- Holds a servo's lead where it leaves the case, keeps dust out and stops a tug from reaching the solder joints.
- The lead is three wires side by side, each 1.3 mm across.
- It sits in a window between two plastic shells that are screwed together. The window is 6.1 mm wide and closes to 3.0 mm high, in a wall 2.05 mm thick, though its lower sill is only about 1 mm thick.
- It is threaded onto the wires before soldering, then laid into the open half of the window.
- Outside, a 10 mm wide gap is free. Inside, there is 3.5 mm behind the wall, and a circuit board lies 2.6 mm below the window's centre, a potentiometer 2.1 mm above it.
- The lead bends sharply down just outside. Some grease and oil are about.
- 10,000 a year.

Closing the case does the clamping, but that alone doesn't hold a tug. The body is 3.4 mm high in a 3.0 mm window. The 0.4 mm of squeeze falls on 3.4 − 1.3 = 2.1 mm of rubber, about a fifth, and presses it onto the wires and the window's edges.

Rubber of 60 Shore A, with a modulus of about 4 MPa, then presses with 0.8 MPa. Over the 1 mm sill and the slot's 3.9 mm that is 3 N, and with a friction of 0.5 above and below the wires, the lead slips at about 3 N, or sooner if it is greasy. A hand can tug with 20 N, which the squeeze alone would let through to the lead's solder joints. So before the board goes in, the three wires are bonded to it with a bead of epoxy, from the solder joints 3 mm towards the wall and at most 3 mm high. That grips 3 x π x 1.3 x 3 = 37 mm² of insulation, which at a cautious 1 MPa holds 37 N, so the tug passes into the board short of the lead's joints.

The board hands it on, mostly to the motor's two tags, which are soldered through it. Each takes 10 N at most, on 2 x 1 x 0.8 = 1.6 mm² of solder along its broad sides. That is 6 MPa, and solder stands some 30 MPa in a short tug.

Nitrile rubber stands grease and oil. It is pressed in a closed mould round a blade, which leaves one flat slot of 3.9 x 1.3 mm for all three wires.

A lip 0.8 mm thick on each face of the wall stops the grommet from being pulled out or pushed in. The lips project only sideways, to 7.6 mm, so the height stays clear of the board and the potentiometer, and the part drops straight into the open half. Outside, a tapering nose 2.2 mm long spreads the bend, which would otherwise fall at the wall's edge.

The part in CadQuery (millimetres):

```python
"""Grommet. Along x, with the case's outer face at x = 0."""

import cadquery as cq

MIDDLE_WALL = 2.05
FIT = 0.05  # play of the wall between the two lips
WIRE_D = 1.3
GROMMET_W, GROMMET_H, GROMMET_LIP, GROMMET_NOSE = 6, 3.4, 0.8, 2.2


def lead_way(reach):
    """The slot that grips the three wires. Epoxy on the board holds them against a tug."""
    return cq.Workplane("YZ").slot2D(3 * WIRE_D, WIRE_D).extrude(reach, both=True)


lip = (
    cq.Workplane("YZ")
    .rect(GROMMET_W + 2 * GROMMET_LIP, GROMMET_H)
    .extrude(GROMMET_LIP)
    .edges("|X")
    .fillet(GROMMET_LIP / 2)
)

nose_profile = (
    cq.Sketch()
    .rect(GROMMET_H, GROMMET_W + GROMMET_LIP / 2)
    .vertices()
    .fillet(WIRE_D)
)
nose = (
    cq.Workplane("ZY")
    .workplane(offset=GROMMET_LIP)
    .placeSketch(nose_profile)
    .extrude(GROMMET_NOSE, taper=5)
)

grommet = (
    cq.Workplane("YZ")
    .rect(GROMMET_W, GROMMET_H)
    .extrude(MIDDLE_WALL + FIT)
    .union(lip.translate((-GROMMET_LIP, 0, 0)))
    .union(lip.translate((MIDDLE_WALL + FIT, 0, 0)))
    .union(nose)
    .cut(lead_way(GROMMET_W))
)

result = grommet
```
